Below the incubator's door we need a front foot section that fills the space down to the levelling feet. Datum: the cabinet's front face, at mid-width and floor level.

- The cabinet is 740 mm wide and starts 22 mm up. The door's outer face is 82 mm forward, its lower edge 175 mm up.
- An inductive sensor in the door, 301 mm left and 71 mm forward, points down with its tip 167 mm up. It must detect this part within 4 mm when the door is shut.
- The door's cable rises on the hinge axis, 353 mm right and 37 mm forward, through a grommet for a 10 mm hole.
- Two M10 feet stand 320 mm to each side, 20 mm forward. They screw into a cross member whose underside is 23.5 mm up.

On an uneven floor two feet carry everything: 219 kg × 9.81 / 2 = 1,070 N each. Yearly quantity: 1,500.

Besides filling the gap, the plinth is the door sensor's target and helps to hold feet that stand in front of the cabinet. An inductive sensor sees steel well, so I fold it from 1.5 mm galvanised sheet, weld it to cabinet and cross member, and powder-coat it with them.

It is a tray 740 mm wide and 143 mm high, with 82 mm flanges running back to the cabinet. The front is therefore flush with the door. The upper flange lies 165 mm above the floor, 2 mm under the sensor and 10 mm under the door.

A foot's 1,070 N acts 20 mm in front of the cabinet. Over the tray's height that becomes 21,400 N·mm / 143 mm = 150 N at the upper and lower edges.

The 10 mm cable hole is on the hinge axis, so the cable twists there and isn't pulled. The lower flange has 12.5 mm holes, which clear the M10 feet by 1.25 mm all round.

CAD program (CadQuery, mm):

```python
"""Plinth, lying on its front: the origin is the middle of its outer face, x runs right, y down and z back to the cabinet."""

import cadquery as cq

W = 740
T = 1.5
BASE_Z = 22
PLINTH_Z = 165
FOOT_XS, FOOT_YS, FOOT_HOLE = (-320, 320), (-20, 560), 12.5  # the front feet stand under the plinth
DOOR_HOLE = 10
DOOR_Y = -82
HINGE_X = 353
HINGE_Y = -37


def folded(size, height, t, width):
    """A bracket: its section lies in y and z, its width along x."""
    inside = (
        cq.Workplane("XY", origin=(0, 0, t))
        .box(width, size - 2 * t, height - t, centered=(True, True, False))
        .edges("|X and <Z")
        .fillet(t)
    )
    return (
        cq.Workplane("XY")
        .box(width, size, height, centered=(True, True, False))
        .edges("|X and <Z")
        .fillet(2 * t)
        .cut(inside)
    )


def tray(w, d, t, height):
    """A plate on z = 0 with flanges on all four sides, by its outside sizes; the corners stay open."""
    inset = 2 * t + 0.3
    sides = folded(w, height, t, d - 2 * inset).rotate((0, 0, 0), (0, 0, 1), 90)
    return folded(d, height, t, w - 2 * inset).union(sides)


depth = PLINTH_Z - BASE_Z

cable_hole = (
    cq.Workplane("XZ", origin=(0, -depth / 2, 0))
    .center(HINGE_X, HINGE_Y - DOOR_Y)
    .circle(DOOR_HOLE / 2)
    .extrude(3, both=True)
)  # door cable
foot_holes = (
    cq.Workplane("XZ", origin=(0, depth / 2, 0))
    .pushPoints([(x, FOOT_YS[0] - DOOR_Y) for x in FOOT_XS])
    .circle(FOOT_HOLE / 2)
    .extrude(3, both=True)
)

result = tray(W, depth, T, -DOOR_Y).cut(cable_hole).cut(foot_holes)
```
